Two taper bearings hold each crankshaft of a reducer, and their play has to be taken up at assembly, at the back of one outer cup. The cup is 52 mm across with a 1 mm corner radius, its raceway opens to 41.4 mm at the back, and a 52 x 2 bore circlip in a fixed groove holds it against about 8 kN of thrust at peak torque. What is wanted fills the gap between cup and circlip, nominally 1 mm and different in each unit, inside the 52 mm bore; it stands still in oil, and the yearly need is 9,000.

Since the gap differs from unit to unit, the part is a flat ring made in thickness grades, nominally 1 mm, and the fitter picks the one that removes the play. It is blanked from hardened spring steel strip and ground to its grade, so the faces are parallel and do not bed in later.

The outside is 51.5 mm, which drops into the bore with 0.25 mm all round. The 43 mm bore stays clear of the raceway's 41.4 mm mouth.

The cup's corner radius leaves a flat back out to 50 mm, so the ring bears between 43 and 50 mm. That is 511 mm², and 8 kN gives 16 MPa, which is light for this steel.

CAD program (CadQuery, mm):

```python
"""Crank shim."""

import cadquery as cq

SHIM_BORE, SHIM_D, SHIM_T = 43, 51.5, 1  # ground in grades to take up the bearings' play
bore = SHIM_BORE
d = SHIM_D
thickness = SHIM_T

result = cq.Workplane("XY").circle(d / 2).circle(bore / 2).extrude(thickness)
```
